Two gears of a camera tilt drive stand too far apart to mesh, and this one bridges them. Both have module 0.4 and 20°. The driven one has 40 teeth and lies 16.2 mm from our axis; the driver has 22 teeth and lies 12.6 mm away on the opposite side. Their teeth cover 0.3 to 4.5 mm above the housing's floor.

Ours runs on a fixed stainless post, 4.94 mm across, between that floor and a 7 mm shoulder at 4.7 mm. The walls leave a radius of 9 mm.

Peak torque at the 40-tooth gear is 0.3 N m. It turns slowly, to and fro, by less than half a turn each way, with grease for life. One a robot, so 300 a year.

Both distances ask for the same gear: 2 × 16.2/0.4 − 40 = 41 teeth, and 2 × 12.6/0.4 − 22 = 41. It is 17.2 mm over the tips, 0.4 mm clear of the walls.

What is left to choose is how it runs on the post. A tooth carries 0.3/0.008 = 37.5 N, and with a mesh on each side the bore sees 75 N. On 4.94 × 4.2 mm that is 3.6 MPa. At this speed phosphor bronze bears that directly on greased steel, so there is no bush or ball bearing.

The gear is a plain disc, turned, reamed to 5 mm and hobbed. The bore has 0.06 mm of play. At 4.2 mm it is as wide as both neighbours' teeth and keeps 0.5 mm of end float under the shoulder.

CAD program (CadQuery, mm):

```python
"""Tilt idler; z = 0 is its lower face, 0.3 mm above the housing's floor."""

from math import acos, cos, degrees, pi, radians, sin, tan
import cadquery as cq


def polar(r, angle):
    return r * cos(radians(angle)), r * sin(radians(angle))


MODULE = 0.4
IDLER_TEETH = 41
BACKLASH = 0.04
GEAR_FACE = 4.2
IDLER_BORE = 5


def gear_outline(teeth, module=MODULE, backlash=BACKLASH):
    """Involute teeth of 20 degrees, one of them on +x."""
    pitch_r = module * teeth / 2
    base, root, tip = pitch_r * cos(radians(20)), pitch_r - 1.25 * module, pitch_r + module
    involute = lambda r: tan(acos(base / r)) - acos(base / r)
    half = lambda r: degrees((pi * module / 2 - backlash) / (2 * pitch_r) + involute(pitch_r) - involute(max(r, base)))
    radii = [root + (tip - root) * k / 4 for k in range(5)]
    outline = cq.Workplane("XY")
    for k in range(teeth):
        a, b = 360 * k / teeth, 360 * (k + 1) / teeth
        outline = (
            outline.spline([polar(r, a - half(r)) for r in radii])
            .threePointArc(polar(tip, a), polar(tip, a + half(tip)))
            .spline([polar(r, a + half(r)) for r in radii[::-1]])
            .lineTo(*polar(root, b - half(root)))
        )
    return outline.close()


teeth = IDLER_TEETH
bore = IDLER_BORE

result = (
    gear_outline(teeth)
    .extrude(GEAR_FACE)
    .faces(">Z")
    .workplane(origin=(0, 0, 0))
    .hole(bore)
)
```
